- Turns the upper calf drive's motion into the pull and push of a rod that moves a humanoid robot's foot.
- Datum: the drive's output face, z along its axis.
- Output: 14 mm spigot, six M4 threads on a 28 mm circle, 3 mm dowel on the same circle, opposite the rod end.
- Rod end: its ball centre lies 26 mm from the axis and at z = 26, so that the rod passes a second crank below. The ball is 12 mm wide on an 8 mm hardened pin. The eye round it is 22 mm across and 8 wide, and is rated to tilt 22°. The rod is 314 mm long between its balls, and its lower ball lies up to 38 mm nearer the drive than its upper one.
- The crank swings up to 60° either way from square to the rod, and nothing may stand up in the eye's path.
- Load: 70 N m peak from the drive, reversing at every step.
- 40 a year, used indoors and lightly greased.

At 26 mm, 70 N m becomes 70 / 0.026 = 2.7 kN at the rod while crank and rod stand square, and it acts well clear of the arm. That offset decides the material. At the foot of the pin's boss the bending is 2,690 × 19 = 51 N m. A 14 mm boss with an 8 mm hole then sees about 210 MPa, reversing at each step. I mill the crank from 42CrMo4, quenched and tempered to at least 900 MPa, which bears about 400 MPa reversing. A sharp corner at the boss's foot could double the stress there to 420 MPa. So the foot has a 2 mm fillet, which raises it only about 1.6 times, to 340 MPa. The fillet reaches 9 mm from the pin's axis, but an arm with a flat 11 mm tip would end 7.5 mm from it at the tip and 8.2 mm at the sides. So the tip is a round of 9.5 mm radius about the pin, with the arm's sides tangent to it.

The arm is 7 mm thick. It tapers from a 39 mm hub to the 19 mm round of the tip. Beside the boss it is 26 mm wide, and 2,690 × 22.5 = 61 N m twist it: about 170 MPa in shear. The M4 heads are sunk flush.

The crank doesn't bear the full 70 N m at the ends of its swing. At 60° the lever shrinks to 13 mm, and the rod's force doubles to 5.4 kN. The boss then sees about 425 MPa. The arm is bent by 4,660 × 22.5 = 105 N m as well as twisted, and sees about 590 MPa. The 8 mm pin sees 640 MPa where it leaves the boss, so a thicker crank alone is no cure. So I ask the designer of the drive's controller to hold the torque to 70 N m times the cosine of the swing, which is 35 N m at 60°, before the first crank carries load. The rod then stays at 2.7 kN, and all three stresses are halved. Full torque there would take a thicker pin, a larger rod end and a heavier crank.

The boss stands 13 mm high and brings the ball to its level. Its last 1.5 mm steps down from 14 to 10.5 mm in diameter, which gives the eye room to tilt. The eye meets this neck at about 19°, short of its rated 22°, but the rod leans only asin(38 / 314) = 7°. The pin hole is reamed 0.02 mm under 8 and runs through boss and arm.

The model, in FreeCAD:

```python
"""Outer crank."""

import math

import FreeCAD as App
import Part
from FreeCAD import Vector

# Medium drive
DISC = 7
OUT_CIRCLE, OUT_M, COUNT = 28, 4, 6
SPIGOT, DOWEL = 14, 3

CLEAR = {2: 2.4, 2.5: 2.9, 3: 3.4, 4: 4.5, 5: 5.5}
SINK_D = {2: 4.2, 2.5: 5, 3: 6, 4: 7.5, 5: 9}
PRESS = 0.02


def drilled(mouth, d, depth):
    """A hole's tool, from its mouth down."""
    return Part.makeCylinder(d / 2, depth, mouth, Vector(0, 0, -1))


def bolt_circle(d, count, z=0):
    """Evenly spaced places that leave the x axis free for the dowel."""
    angles = [(k + 0.5) * 2 * math.pi / count for k in range(count)]
    return [Vector(d / 2 * math.cos(a), d / 2 * math.sin(a), z) for a in angles]


def screwed(mouth, m, thickness):
    return [drilled(mouth, CLEAR[m], thickness), drilled(mouth, SINK_D[m], m)]


def tapered(d, tip, tip_d):
    """A circle about the origin that runs out along tangents to a smaller one about tip."""
    way = math.atan2(tip.y, tip.x)
    turn = math.acos((d - tip_d) / 2 / tip.Length)

    def spot(centre, diameter, angle):
        return centre + Vector(math.cos(angle), math.sin(angle), 0) * (diameter / 2)

    origin = Vector(0, 0, 0)
    start, end = spot(origin, d, way - turn), spot(origin, d, way + turn)
    over, under = spot(tip, tip_d, way - turn), spot(tip, tip_d, way + turn)
    edges = [
        Part.LineSegment(start, over).toShape(),
        Part.Arc(over, spot(tip, tip_d, way), under).toShape(),
        Part.LineSegment(under, end).toShape(),
        Part.Arc(end, spot(origin, d, way + math.pi), start).toShape(),
    ]
    return Part.Face(Part.Wire(edges))


CRANK_ARM = 26
ROD_M = 8
CRANK_BOSSES = (13, 5.5)
CRANK_TIP_D, CRANK_FILLET = 19, 2  # the tip is round about the pin, and wide enough for the fillet at the boss's foot
BOSS_D = 14


def crank_holes(boss):
    holes = [
        drilled(Vector(0, 0, DISC), SPIGOT, DISC),
        drilled(Vector(OUT_CIRCLE / 2, 0, DISC), DOWEL, DISC),
    ]
    for spot in bolt_circle(OUT_CIRCLE, COUNT, DISC):
        holes += screwed(spot, OUT_M, DISC)
    # the pin is pressed in
    holes.append(drilled(Vector(-CRANK_ARM, 0, DISC + boss), ROD_M - PRESS, DISC + boss))
    return holes


boss = CRANK_BOSSES[0]

crank = tapered(39, Vector(-CRANK_ARM, 0, 0), CRANK_TIP_D).extrude(Vector(0, 0, DISC))
foot = Vector(-CRANK_ARM, 0, DISC)
for d, high in ((BOSS_D, boss - 1.5), (10.5, boss)):  # stepped, so that the eye can tilt
    crank = crank.fuse(Part.makeCylinder(d / 2, high, foot))
crank = crank.removeSplitter()

# the boss's foot
foot_edges = [
    e for e in crank.Edges
    if isinstance(e.Curve, Part.Circle)
    and abs(e.Curve.Radius - BOSS_D / 2) < 1e-4
    and e.Curve.Center.distanceToPoint(foot) < 1e-4
]
crank = crank.makeFillet(CRANK_FILLET, foot_edges)

for hole in crank_holes(boss):
    crank = crank.cut(hole)

result = crank.removeSplitter()
Part.show(result)
```
